The last nozzle of a gripper's two-stage ejector takes in the jet of the nozzle before it, draws more air from the side and lets some 92 l/min out into a silencer. With zero at its inlet end, the nozzle before it enters with a 7.96 mm spigot 2.5 mm long, which is bonded in with retaining compound, and a nose that ends at 6 mm with a 2.8 mm jet, and side air arrives at about 5.5 mm. The housing's bore is 12 mm from 1.5 mm on and ends at 19.5 mm, where a 2 mm retainer with a 9.3 mm hole holds the ejector in against 6 bar; the silencer's 9 mm wide duct begins at 24.2 mm. Suction side and exhaust must be sealed from each other, users must be able to pull the ejector out with hand tools, and the yearly need is 300.

Two flows join here, so the inlet is a socket, 8 mm wide and 8 mm deep, crossed by a 4 mm hole that opens on both sides. The jet's nose ends 2.5 mm before the 3.6 mm throat. After the throat the bore widens to 6 mm over 14 mm, just under 10 degrees in all. That slows the air to 92 l/min / 28 mm² = 54 m/s before it meets the silencer.

I turn it from brass, outlet end first, and drill the ports before the socket is finished. An 11.9 mm land with a 1.5 mm O-ring separates suction from exhaust. Its end face lies flush with the housing at 19.5 mm, where the retainer catches it.

The 9 mm tail passes through the retainer and 5.3 mm into the duct. A groove in it, 2 mm wide and 7 mm at the root, lies between retainer and silencer. With both removed, a screwdriver grips there and levers the ejector out; the bonded spigot brings the nozzle before it along.

The part in CadQuery (millimetres):

```python
"""Diffuser."""

import cadquery as cq

FAR = 38
SQUEEZED = 1.2
RING_GROOVE = 2
LEAD_IN = 0.3
EJECTOR_FROM, EJECTOR_TO = -3, 48
END_PLAY = 0.3  # the supply air holds the ejector against its retainer
EJECTOR_BORES = [(10, EJECTOR_FROM - END_PLAY), (11, 4), (12, 20)]  # diameter, and where it ends along the housing, in which this part's inlet end is at 18.5
LAND_PLAY = 0.1
NOZZLE_LAND = 6
MIXER_FROM = EJECTOR_FROM + NOZZLE_LAND
MIXER_LAND = (9.5, 15.5)
DIFFUSER_FROM = MIXER_FROM + MIXER_LAND[1]
DIFFUSER_L = EJECTOR_TO - DIFFUSER_FROM
DIFFUSER_NECK_D, DIFFUSER_LAND, DIFFUSER_TAIL_D = 10, (10.5, FAR - DIFFUSER_FROM), 9
DIFFUSER_SOCKET, DIFFUSER_THROAT, DIFFUSER_EXIT, DIFFUSER_PORT = (8, 8), 3.6, (6, 14), (4, 5.3)
PRY_D, PRY_AT = 7, DIFFUSER_LAND[1] + 3.5  # a groove in the tail, where a screwdriver levers the ejector out
MOUTH = 0.5  # bevel at the entry of a throat


def half_section(*points):
    """The (radius, z) outline of a round piece."""
    return cq.Workplane("XZ").polyline(points).close()


def ring_groove(outer_d, root_d, z):
    """The section of a groove as wide as an O-ring's, with its middle at z."""
    return half_section((root_d / 2, z - RING_GROOVE / 2), (outer_d, z - RING_GROOVE / 2), (outer_d, z + RING_GROOVE / 2), (root_d / 2, z + RING_GROOVE / 2))


def land(d, start, end):
    """The outline of a diameter with a lead-in at both ends."""
    return [(d / 2 - LEAD_IN, start), (d / 2, start + LEAD_IN), (d / 2, end - LEAD_IN), (d / 2 - LEAD_IN, end)]


LAND_D = [d - LAND_PLAY for d, _ in EJECTOR_BORES]
GROOVE_D = [d - 2 * SQUEEZED for d, _ in EJECTOR_BORES]
RING_AT = [NOZZLE_LAND / 2, sum(MIXER_LAND) / 2, sum(DIFFUSER_LAND) / 2]
DIFFUSER_OUTLINE = [(DIFFUSER_NECK_D / 2, 0), (DIFFUSER_NECK_D / 2, DIFFUSER_LAND[0])] + land(LAND_D[2], *DIFFUSER_LAND) + [
    (DIFFUSER_TAIL_D / 2, DIFFUSER_LAND[1]), (DIFFUSER_TAIL_D / 2, DIFFUSER_L - LEAD_IN), (DIFFUSER_TAIL_D / 2 - LEAD_IN, DIFFUSER_L)]


def venturi(step, outline, socket, throat, exit_cone, port):
    """A nozzle that takes the jet of the one before: socket with two suction ports, throat and widening cone."""
    length = outline[-1][1]
    nozzle = half_section(
        *outline, (exit_cone[0] / 2, length), (throat / 2, length - exit_cone[1]), (throat / 2, socket[1] + MOUTH), (throat / 2 + MOUTH, socket[1]),
        (socket[0] / 2, socket[1]), (socket[0] / 2, LEAD_IN), (socket[0] / 2 + LEAD_IN, 0)
    ).revolve(360, (0, 0, 0), (0, 1, 0))
    groove = ring_groove(LAND_D[step], GROOVE_D[step], RING_AT[step]).revolve(360, (0, 0, 0), (0, 1, 0))
    ports = cq.Workplane("XZ", origin=(0, 0, port[1])).circle(port[0] / 2).extrude(LAND_D[step], both=True)
    return nozzle.cut(groove).cut(ports)


diffuser = venturi(2, DIFFUSER_OUTLINE, DIFFUSER_SOCKET, DIFFUSER_THROAT, DIFFUSER_EXIT, DIFFUSER_PORT).cut(
    ring_groove(DIFFUSER_TAIL_D, PRY_D, PRY_AT).revolve(360, (0, 0, 0), (0, 1, 0))
)

result = diffuser
```
